This pin is the hinge between the two moving pieces of a digit in a child's prosthetic hand, and must push in by hand, stay in, and come out again with a tool. From one side face of the 12 mm wide fingertip it meets a recess of 5.9 × 6.3 mm down to 1.4 mm, a cheek to 3.0, the fork's gap to 9.0, a second cheek to 10.4 and a 6.2 mm round counterbore to the far face; the hole is 5.0 mm with a flat 1.95 mm from the axis, narrowed to 4.0 mm in the second cheek, and the recess's 6.3 mm starts at that flat. The other piece, a 5.4 mm tongue with a 5.1 mm bore, swings 90° on the pin and loads it with 125 N at the hand's rated grip, whose direction turns with the joint; nothing may project, and 150 are needed a year.

The load turns with the joint, so a pin split down the middle would at some angle bend its own thin halves. I slit this one off centre. A solid stem runs from cheek to cheek, and a single leg does nothing but hold.

Spread over the tongue, 125 N bends the stem with 62.5 × 2.4 = 150 N mm; at 3.85 to 7.1 mm³, by direction, since the slit leaves the section lopsided, that is 21 to 39 MPa, still under the 50 MPa or so that PLA bears along its layers. The slit leans at 45° over the leg, so the stem still reaches both sides of its seat.

The leg is 7.3 mm long and 1.2 thick at its root. Its barb must give way by 0.45 mm in the 4.0 mm hole, a strain of 1.5 × 1.2 × 0.45/7.3² = 1.5 % at most. The barb's square back sits 0.2 mm clear of the ledge, and its end finishes flush in the counterbore. That 0.2 mm also lets the pin slide back, and a head as thick as its 1.4 mm recess would then stand 0.2 mm out, where nothing may project. So the head is 1.2 mm thick, and comes flush at most. The thumb's soft pad follows it into the recess for the last 0.2 mm of the push.

PLA is printed solid on the pin's lower flat, 1.8 mm under the axis. Stem and leg both lie on the bed and bend along the layers. The rectangular head stops rotation.

The part in CadQuery (millimetres):

```python
"""Finger pin. x runs from under the head, 1.4 mm inside the fingertip's side face; y and z are zero on the pin's axis, and z points up from the bed."""

import cadquery as cq

PLAY = 0.3  # pins in their bores, heads in their pockets
PUSH_FIT = 0.2  # seats that don't turn
LEAD_IN = 0.4
DIGIT_W = 12
TONGUE_W = 5.4
FORK_W = TONGUE_W + 2 * PLAY


class DIGIT_PIN:
    d = 4.8
    under = 1.8
    over = 2.2
    head = (1.2, 5.6, 6)
    waist = 3.8
    leg = 7.3
    root = 1.2
    neck = 1.1
    barb = 0.55
    barb_l = 1.4


SLIT_W, SLIT_KNEE, SLIT_LEAN_W = 0.5, -0.3, 0.8  # a digit pin's slit: its width, the height from which it leans over the leg, and its width there
BARB_LAND = 0.4
END_PLAY = 0.2
WAIST_R = 2
PIN_NOSE = END_PLAY + DIGIT_PIN.barb_l
FINGER_SEAT, FINGER_LEDGE = DIGIT_W / 2 - DIGIT_PIN.head[0] - END_PLAY, DIGIT_W / 2 - PIN_NOSE  # the head is sunk by the end play, so that it never stands out
FINGER_GRIP = FINGER_SEAT + FINGER_LEDGE


def pin_head(size):
    """A pin's rectangular head, which stands on the bed."""
    return (
        cq.Workplane("XY", origin=(-size.head[0], 0, -size.under))
        .box(*size.head, centered=(False, True, False))
        .edges("|Z")
        .fillet(0.3)
    )


grip = FINGER_GRIP
ledge = FINGER_LEDGE
size = DIGIT_PIN

shoulder, flank = grip + END_PLAY, size.waist / 2
end, crest, stem, taper = shoulder + size.barb_l, flank + size.barb, flank - size.root - SLIT_W, size.root - size.neck
root, cheek = shoulder - size.leg + SLIT_W / 2, grip - ledge + FORK_W / 2 - END_PLAY

# Shank and barb
shank = cq.Workplane("YZ").circle(size.d / 2).extrude(end)
barb_side = (
    cq.Workplane("YZ", origin=(shoulder, stem + SLIT_W / 2, SLIT_KNEE))
    .polyline([(0, -size.d), (size.d, -size.d), (size.d, size.d), (0, 0)])
    .close()
    .extrude(size.barb_l)
)
barb = (
    cq.Workplane("YZ", origin=(shoulder, 0, 0))
    .circle((size.d + PUSH_FIT) / 2)
    .extrude(size.barb_l)
    .intersect(barb_side)
)

# Outline between the two flats: the stem stays round up to the far cheek
outline = (
    cq.Workplane("XY", origin=(0, 0, -size.under))
    .polyline([
        (0, -size.d), (cheek - size.d / 2, -size.d), (cheek, -flank), (shoulder, -flank), (end, LEAD_IN - flank),
        (end, flank - PUSH_FIT), (shoulder + BARB_LAND, crest), (shoulder, crest), (shoulder, flank), (root, flank), (root - flank, size.d), (0, size.d),
    ])
    .close()
    .extrude(size.under + size.over)
    .edges("|Z")
    .edges(cq.selectors.NearestToPointSelector((root, flank, 0)))
    .fillet(WAIST_R)
)

# The slit has a round root, and leans out over the leg, so that the stem bears on both sides of its seat
leg_knee = SLIT_KNEE + SLIT_W - SLIT_LEAN_W
sections = [
    cq.Workplane("XY", origin=(0, stem + y, z))
    .moveTo(root, 0)
    .lineTo(end, 0)
    .lineTo(end, width + taper)
    .lineTo(shoulder, width + taper)
    .lineTo(root, width)
    .threePointArc((root - width / 2, width / 2), (root, 0))
    .close()
    .val()
    for y, z, width in ((0, -size.d, SLIT_W), (0, leg_knee, SLIT_W), (0, SLIT_KNEE, SLIT_LEAN_W), (size.d, SLIT_KNEE + size.d, SLIT_LEAN_W))
]
slit = cq.Workplane(obj=cq.Solid.makeLoft(sections, True))

pin = shank.union(barb).intersect(outline).cut(slit).union(pin_head(size))

result = pin.mirror("XZ")
```
